Cables and hoses pass up through the middle of a robot's base gearbox, which is full of grease. This part keeps the two apart. It turns with the turret, while the gearbox's hollow input shaft spins round it at up to 1,060 r/min.

Measure from the top of the turret's floor, on the axis:
- The floor has a Ø110 bore, 18 deep.
- The input shaft's bore is Ø116, from 22 to 168 below.
- A shaft seal 105 × 130 × 12 sits in that shaft, 168 to 180 below, and runs on our part.
- Above the floor there is room for 14 mm of height within 68 of the axis.

The cables need a clear way of 85 mm. The only loads are the seal's drag and cables rubbing inside. 400 a year.

The seal decides the material: its lip rubs at π × 0.105 × 1,060 / 60 = 5.8 m/s, so the track must be hardened and ground steel. C45, turned from thick-walled tube, gives this. Because of the collar about three fifths of that tube still becomes chips, but a solid bar would lose over four fifths.

The top is Ø110.07 for 17 mm and is pressed into the floor's Ø110 bore, which holds it without screws and keeps grease in. An 8 mm collar of Ø124 stops it at the right depth.

From there the outside only steps down: Ø108 along the body, which leaves 4 mm all round inside the spinning shaft, then Ø105 at the seal. So the tube drops in from above and only the tapered lower end meets the lip. The lip points up toward the grease, so the tube comes against it, and a plain chamfer of 1.5 mm at 45° would leave a nose of Ø102, 2.5 mm too wide, that can catch the lip and fold it. So the lower end tapers at 20° from Ø99.5 to Ø105, which takes 7.6 mm and stays below the lip's track, and the bore's chamfer there is only 1 mm to leave room for it. Above the taper the track is 16.4 long, for a 12 mm seal. The bore is Ø96, chamfered at both mouths where cables bend over them.

CAD program (OpenSCAD, mm):

```openscad
// Cable tube. z = 0 is its lower end, and z points up; the top of the turret's floor lies at z = 185.

$fn = 240;

SHRUNK = 0.07;
TUBE_D = 110;
J1_SEAL = [105, 130, 12];

// The lower end tapers at 20 degrees, so that it opens the seal's lip and doesn't fold it
CABLE_TUBE = [
    [48, 1], [49, 0],
    [J1_SEAL[0] / 2 - 2.75, 0],
    [J1_SEAL[0] / 2, 7.6],
    [J1_SEAL[0] / 2, 24],
    [54, 26],
    [54, 166],
    [(TUBE_D + SHRUNK) / 2, 168],
    [(TUBE_D + SHRUNK) / 2, 185],
    [62, 185],
    [62, 192], [61, 193],
    [51, 193], [48, 190]
];

module turned(profile) {
    rotate_extrude()
        polygon(profile);
}

turned(CABLE_TUBE);
```
